Insulating half of a kettle connector, fixed in the power base. Datum: its axis; heights from the end that enters the kettle.

- Kettle cup: earth ring bore 31.9 mm; a 2 mm pin and a 0.6 mm thick ring of radius 7.75 reach 8.1 mm in. The end lands on the cup's floor with 30 N, at any angle.
- Base: takes a 43 mm body; clamps a rim 46.4 x 1.4 mm whose lower face is at 16.2.
- Three supply tabs: 6.3 x 0.8 mm, lower face at 20.8, at y = 0 and ±11.3, all facing +x; each has a tang 3.4 x 0.8 mm, 4 mm over its barbs, 4.5 mm long, at x = 12.3. 80 N push.
- Under the tabs, at x = 15.6: a rivet head 2.8 x 0.96 mm on live (y = 0) and on neutral (y = 11.3); a 2.2 mm screw through earth (y = -11.3), reaching 3.7 mm below the tab.
- Springs from the tabs: live to the axis, neutral to its ring, earth (4 mm wide) outward at -62°.
- A 3 mm test pin must not reach live or neutral; water must drain.
- Moulds have no side cores.
- 1,000,000 a year.

I mould it in flame-retardant PA6 with 30% glass, as a hollow post with an open back: springs go in from there, and water leaves the same way. The post is 31.4 mm across, 0.25 mm clear of the earth ring all round, with a chamfered end.

The pin's hole narrows to 2.7 mm and the ring's groove to 1.7 mm, so both stop the 3 mm test pin. Their mouths flare by 1.3 mm to guide the kettle's parts in. The groove is 8.6 mm deep, which leaves 0.5 mm over the ring, and two 5 mm drains empty it.

A window lets the neutral spring into the groove, and a stop beside it holds the spring's foot as the kettle turns and drags it. A 1 mm screen separates it from the live spring. The earth spring has a 4.8 mm window in the post's side.

Each tang is pressed into a slot 0.06 mm thinner than itself, and barriers stand between the receptacles.

The model, in CadQuery:

```python
"""Socket housing.

The end that enters the kettle is at z = 19.7 (POST_Z), so z is the brief's height plus 19.7.
The kettle's parts are placed as before its weight closes the last 1.3 mm (DOCK_TRAVEL) to the cup's floor.
"""

from math import cos, radians, sin, tan
import cadquery as cq

DRAFT, WALL, PLAY = 0.6, 1.5, 0.1
UP, DOWN, SIDES = 1, -1, (-1, 1)
TAB_W = 6.3
TAB_T = 0.8
CUP_FLOOR_Z = 18.4
PIN_TOP_Z = 26.5  # pin and ring end below the cup's mouth, which centres the socket first
NEUTRAL_R = 7.75
POST_R, POST_Z, POST_CHAMFER, LEAD_IN, SOCKET_WALL = 15.7, 19.7, 1, 1.3, 1.3
GROOVE_W, HOLE_R = 1.7, 1.35  # both too narrow for the 3 mm test pin, probe 13 of IEC 61032
DRAIN_ANGLES, DRAIN_W, DRAIN_Z = (160, 225), 5, 24  # they empty the groove before water reaches the neutral leaf
DOCK_TRAVEL = POST_Z - CUP_FLOOR_Z
CONE_Z, CONE_R, STEP_Z, STEP_R = 28.8, 19.8, 34.5, 21.5
BRIM_R, BRIM_Z, BRIM_T, BRIM_FLAT, BRIM_FLAT_X = 23.2, 35.9, 1.4, 20, -5
SOCKET_R, SOCKET_TOP_Z, BARRIER_Z, BARRIER_STEP_Z, PIP_ANGLES, PIP_H = 20.5, 43.8, 44.8, 42.5, (144, 158), 0.2
TAB_PITCH = 11.3
TAB_Z = 40.5
SCREW_X = 15.6
SEAT_X, BARRIER_X, DIVIDER_X, GUARD = (12.7, 16.5), 22.1, 3, (1.8, 8.2, 43)
SCREEN_X, SCREEN_Z, NEUTRAL_WINDOW = -5.5, 41, (-4, 3.6, 4.5, 11.3)  # the divider runs on, lower, between the live and neutral leaves
TOE_STOP_Z = 31  # the window's ends hold the neutral leaf's foot against the drag of its ring as the kettle swivels
TANG_W = 3.4
TANG_L = 4.5
TANG_GRIP = 0.03
SCREW_D = 2.2
SCREW_L = 5
LEAF_RIVET_HEAD = (2.8, 0.96)
TAB_YS, LEAF_Z = (0, TAB_PITCH, -TAB_PITCH), TAB_Z + TAB_T  # live, neutral, earth
EARTH_T, EARTH_W, EARTH_ANGLE, EARTH_LEG_R = 0.5, 4, -62, 13.45


def lean(height):
    return abs(height) * tan(radians(DRAFT))


def polar(r, angle):
    return r * cos(radians(angle)), r * sin(radians(angle))


def disc(x, y, d, z0, z1):
    return cq.Workplane(origin=(x, y, z0)).circle(d / 2).extrude(z1 - z0)


def prism(x0, x1, y0, y1, z0, z1, narrows=0):
    """A block between limits, true to size at z0; with draft if it narrows UP or DOWN."""
    base, end = (min(z0, z1), max(z0, z1)) if narrows == UP else (max(z0, z1), min(z0, z1))
    growth = 2 * lean(z1 - z0) if narrows and base == z1 else 0
    return (
        cq.Workplane(origin=((x0 + x1) / 2, (y0 + y1) / 2, base))
        .rect(abs(x1 - x0) + growth, abs(y1 - y0) + growth)
        .extrude(end - base, taper=DRAFT if narrows else 0)
    )


def turned(section):
    """A section of corners (r, z), revolved about z."""
    return cq.Workplane("XZ").polyline(section).close().revolve()


def about_axis(part, angle):
    return part.rotate((0, 0, 0), (0, 0, 1), angle)


GROOVE_Z = PIN_TOP_Z + DOCK_TRAVEL + 0.5
TUBE_Z = PIN_TOP_Z - 1.3
TANG_X = SEAT_X[0] - TAB_T / 2 - SCREW_X
SHOULDER_X = TANG_X + 1.5 * TAB_T + PLAY  # the tab's heel, which takes the push of a receptacle


def socket_room():
    """The hollow back of the socket, round the ring groove and the pin's tube."""
    floor, w = POST_Z + SOCKET_WALL, SOCKET_WALL
    roof, inner, outer = GROOVE_Z + 1, NEUTRAL_R - GROOVE_W / 2 - 1.2, NEUTRAL_R + GROOVE_W / 2 + 1.2
    skirt, tube = SOCKET_R - WALL, HOLE_R + 1.2
    room = turned([(0, TUBE_Z), (tube, TUBE_Z), (tube + lean(TUBE_Z - floor), floor), (inner - lean(roof - floor), floor), (inner, roof), (outer, roof),
                   (outer + lean(roof - floor), floor), (POST_R - w - lean(CONE_Z + 0.6 - floor), floor), (POST_R - w, CONE_Z + 0.6),
                   (skirt - lean(BARRIER_Z - BRIM_Z), BRIM_Z), (skirt, BARRIER_Z), (0, BARRIER_Z)])
    return room.edges("<Z").fillet(0.5)


def groove_windows():
    """The window for the neutral leaf, and the drains through the groove's outer wall."""
    inner, roof = NEUTRAL_R - GROOVE_W / 2, GROOVE_Z + 1.5
    drain = prism(inner, inner + 3.5, -DRAIN_W / 2, DRAIN_W / 2, DRAIN_Z, roof, DOWN)
    return [prism(*NEUTRAL_WINDOW, TUBE_Z, roof, DOWN), *[about_axis(drain, angle) for angle in DRAIN_ANGLES]]


def earth_window():
    window = prism(EARTH_LEG_R - 0.8, POST_R + 2, -EARTH_W / 2 - 0.4, EARTH_W / 2 + 0.4, CONE_Z - 1.3, POST_Z - 1, UP)
    return about_axis(window, EARTH_ANGLE)


brim_top, half, throat = BRIM_Z + BRIM_T, TAB_W / 2 + PLAY, POST_Z + LEAD_IN
post = [(0, POST_Z), (POST_R - POST_CHAMFER, POST_Z), (POST_R - lean(CONE_Z - POST_Z - 1), POST_Z + 1), (POST_R, CONE_Z), (CONE_R, STEP_Z),
        (STEP_R, STEP_Z), (STEP_R, BRIM_Z), (BRIM_R, BRIM_Z), (BRIM_R, brim_top)]

ribs = prism(*SEAT_X, -TAB_PITCH - half - 1, TAB_PITCH + half + 1, TAB_Z, POST_Z, UP)
boss_h = TAB_Z - POST_Z
boss = cq.Solid.makeCone(SCREW_D + lean(boss_h), SCREW_D, boss_h, pnt=cq.Vector(SCREW_X, -TAB_PITCH, POST_Z))
ribs = ribs.union(cq.Workplane(obj=boss))
ribs = ribs.union(prism(SCREEN_X, DIVIDER_X + 1, half + PLAY, half + 1 + PLAY, SCREEN_Z, POST_Z, UP))
stop_x = NEUTRAL_WINDOW[1] + PLAY
ribs = ribs.union(prism(stop_x, stop_x + 1, half + 0.5, NEUTRAL_WINDOW[3], TOE_STOP_Z, POST_Z, UP))
ribs = ribs.union(prism(-1.8, 1.8, HOLE_R + 0.3, half + 0.5, TUBE_Z, throat))
for s in SIDES:
    for y in TAB_YS:  # cheeks round each tang
        ribs = ribs.union(prism(SEAT_X[0] - TAB_T - 1, SCREW_X + SHOULDER_X, y + s, y + s * (half + 0.2), TAB_Z + 0.5, POST_Z, UP))
    y = s * TAB_PITCH / 2
    ribs = ribs.union(prism(SEAT_X[0] + 0.2, SEAT_X[1] - 0.2, s * (half + PLAY), s * (TAB_PITCH - half - PLAY), BARRIER_Z, TAB_Z - 1, UP))
    ribs = ribs.union(disc(sum(SEAT_X) / 2, y, 2.8, BARRIER_Z, BARRIER_Z + PIP_H))
    ribs = ribs.union(prism(SEAT_X[1] - 1, BARRIER_X - 1, y - 0.5, y + 0.5, BARRIER_Z, BARRIER_STEP_Z))
    ribs = ribs.union(prism(SEAT_X[1] - 1, BARRIER_X - 1, y - 0.7, y + 0.7, BARRIER_STEP_Z, POST_Z, UP))
    ribs = ribs.union(prism(BARRIER_X - 2, BARRIER_X, y - 0.95, y + 0.95, brim_top, BARRIER_Z, UP))
    divider = prism(DIVIDER_X, SEAT_X[0] + 1, s * half, s * (half + 1), BARRIER_Z - PLAY, POST_Z, UP)
    ribs = ribs.union(divider.faces(">Z").edges("<X").fillet(1))
    ribs = ribs.union(prism(SEAT_X[0] - 0.5, SEAT_X[1] + 0.1, s * (TAB_PITCH + half + PLAY), s * (TAB_PITCH + half + WALL), SOCKET_TOP_Z, brim_top - 1, UP))
x, y, z = GUARD
ribs = ribs.union(prism(x, x + 1, -y, -half - 0.5, z, POST_Z, UP))
ribs = ribs.union(prism(x, SEAT_X[0] + 1, -y, 1 - y, z, POST_Z, UP))
ribs = ribs.intersect(turned([(r - 0.4 * (r > 0), z + 0.4) for r, z in post[:6]] + [(STEP_R - 0.4, brim_top - 0.4), (25, brim_top - 0.4), (25, 50), (0, 50)]))

socket = turned(post + [(SOCKET_R, brim_top), (SOCKET_R - lean(SOCKET_TOP_Z - brim_top), SOCKET_TOP_Z), (0, SOCKET_TOP_Z)])
socket = socket.edges(">Z").fillet(0.3)
socket = socket.cut(socket_room())
socket = socket.cut(prism(SEAT_X[0], 25, -TAB_PITCH - half - 0.5, TAB_PITCH + half + 0.5, brim_top, BARRIER_Z, DOWN))
for window in groove_windows():
    socket = socket.cut(window)
socket = socket.union(ribs)
inner, outer, flare = NEUTRAL_R - GROOVE_W / 2, NEUTRAL_R + GROOVE_W / 2, lean(GROOVE_Z - POST_Z)
socket = socket.cut(turned([(inner, GROOVE_Z), (inner - flare, throat), (inner - LEAD_IN, POST_Z), (outer + LEAD_IN, POST_Z), (outer + flare, throat), (outer, GROOVE_Z)]))
socket = socket.cut(turned([(0, POST_Z), (HOLE_R + LEAD_IN, POST_Z), (HOLE_R + lean(TUBE_Z - POST_Z), throat), (HOLE_R, TUBE_Z), (0, TUBE_Z)]))
socket = socket.cut(earth_window())
# slots for the tangs, room for their bends and the rivets' heads, and the screw's pilot
w = TANG_W / 2 + PLAY
for y, room_x in zip(TAB_YS, (SEAT_X[1] + 1, SEAT_X[1] + 1, SCREW_X + SHOULDER_X)):
    socket = socket.cut(prism(SEAT_X[0] - TAB_T + TANG_GRIP, SEAT_X[0] - TANG_GRIP, y - w, y + w, TAB_Z, TAB_Z - TANG_L - 0.2))
    socket = socket.cut(prism(SEAT_X[0] - 2, room_x, y - w, y + w, LEAF_Z, TAB_Z - LEAF_RIVET_HEAD[1] - PLAY))
socket = socket.cut(disc(SCREW_X, -TAB_PITCH, 0.8 * SCREW_D, TAB_Z, LEAF_Z + EARTH_T - SCREW_L - 0.6))
for s in SIDES:
    flat = prism(BRIM_FLAT_X, 12, s * BRIM_FLAT, s * 25, BRIM_Z, brim_top)
    socket = socket.cut(flat.cut(disc(0, 0, 2 * (STEP_R + PLAY), BRIM_Z, brim_top)))
    for angle in PIP_ANGLES:
        socket = socket.union(disc(*polar((SOCKET_R + BRIM_R) / 2, s * angle), 2, brim_top, brim_top + PIP_H))

result = socket
```
